The cutting disc of a seabed plough sits at the end of a box-shaped arm, and this is the arm's side plate, used on both sides with outer faces 200 mm apart. From the lift pivot, where a 140 mm sleeve passes through, it is 1259 mm to the disc's axle tube, 140 mm in diameter, which is welded to the outside at a 35° tilt. The lifting cylinder's eye sits 966 mm along and 72 mm above the line between those centres; its lugs stand on a cross strip 75 mm below the eye. Lowered, the arm slopes 34° down to the disc, and the cylinder pushes almost along it, on a line 196 mm from the pivot. A sensor lead enters the arm from the axle tube and leaves 260 mm from the pivot. Stones push the disc end up with 20 kN. Four a year, for sea water.

The low cylinder eye shapes this plate. Its top edge falls from a 100 mm radius round the pivot to the centre line itself, 1090 mm along. On the way the edge passes 60 mm below the eye, so the plate stands 15 mm above the lugs' strip and leaves a ledge for its weld.

The lower edge is straight, between that radius and one of 110 mm at the axle. The tilted tube's footprint is 171 mm long, so 25 mm of plate remains round it.

At the cylinder's eye the plate is 119 mm deep. The disc's 20 kN acts straight up, 1040 mm from the pivot on the level, so on its 196 mm lever the cylinder pushes with 106 kN. That push runs 120 mm above the middle of the plate's depth and bends the arm with 12.6 kN m, against 5.4 kN m from the disc. The 7.2 kN m left over and a pull of 94 kN along the arm put about 200 MPa in two plates of 9.5 mm S355 just inboard of the eye, without the strips; the steel yields at 355 MPa.

Holes of 60 mm at the axle and 40 mm near the pivot pass the lead. Both sides are the same laser-cut piece.

CAD program (FreeCAD, mm):

```python
"""Disc arm side. The centres are given in the arm's own side view, which swings with it in plan; the plate is drawn about the lift pivot, and slopes 34 degrees down to the axle."""

import math
import FreeCAD as App
import Part
from FreeCAD import Vector


def along(a, b, distance):
    """The point that lies a distance from a toward b."""
    length = math.dist(a[:2], b[:2])
    u, v = (b[0] - a[0]) / length, (b[1] - a[1]) / length
    return a[0] + u * distance, a[1] + v * distance


def polar(centre, radius, angle):
    return centre[0] + radius * math.cos(math.radians(angle)), centre[1] + radius * math.sin(math.radians(angle))


def bearing(a, b):
    return math.degrees(math.atan2(b[1] - a[1], b[0] - a[0]))


def tangent(a, b):
    """Both ends of the straight edge from one corner of an outline to the next."""
    ra, rb = (*a, 0)[2], (*b, 0)[2]
    normal = bearing(a, b) + math.degrees(math.asin((ra - rb) / math.dist(a[:2], b[:2]))) - 90
    return polar(a, ra, normal), polar(b, rb, normal)


T10 = 9.53
WELD_GAP = 0.1  # a plate is drawn and cut closed round its boss or tube; the fitter dresses the hole to a root gap of 1
SLEEVE_D = 140
SLEEVE_HOLE = SLEEVE_D + 2 * WELD_GAP
DISC_PIVOT = (-290, 1560)
DISC_KNUCKLE = (-1330, 850)
DISC_ARM = [(*DISC_PIVOT, 100), along(DISC_PIVOT, DISC_KNUCKLE, 1090), (*DISC_KNUCKLE, 110)]  # its waist makes room for the low cylinder eye
DISC_LEAD_HOLES = [(*DISC_KNUCKLE, 60), (*along(DISC_PIVOT, DISC_KNUCKLE, 260), 40)]


def local(point, corners):
    return point[0] - corners[0][0], point[1] - corners[0][1]


def outline(corners, holes=()):
    """The face of a plate, with round holes (u, v, diameter)."""
    following = [*corners[1:], corners[0]]
    edges = [[local(p, corners) for p in tangent(a, b)] for a, b in zip(corners, following)]
    sides = []
    for (start, end), (onward, _), corner in zip(edges, [*edges[1:], edges[0]], following):
        sides.append(Part.LineSegment(Vector(*start, 0), Vector(*end, 0)).toShape())
        if math.dist(end, onward) > 0.001:
            centre = local(corner, corners)
            first = bearing(centre, end)
            sweep = (bearing(centre, onward) - first) % 360
            middle = polar(centre, corner[2], first + sweep / 2)
            sides.append(Part.Arc(Vector(*end, 0), Vector(*middle, 0), Vector(*onward, 0)).toShape())
    face = Part.Face(Part.Wire(sides))
    for hole in holes:
        circle = Part.Circle(Vector(*local(hole, corners), 0), Vector(0, 0, 1), hole[2] / 2)
        face = face.cut(Part.Face(Part.Wire(circle.toShape())))
    return face.Faces[0]


plate = outline(DISC_ARM, [(*DISC_PIVOT, SLEEVE_HOLE), *DISC_LEAD_HOLES])

result = plate.translated(Vector(0, 0, -T10 / 2)).extrude(Vector(0, 0, T10))
Part.show(result)
```
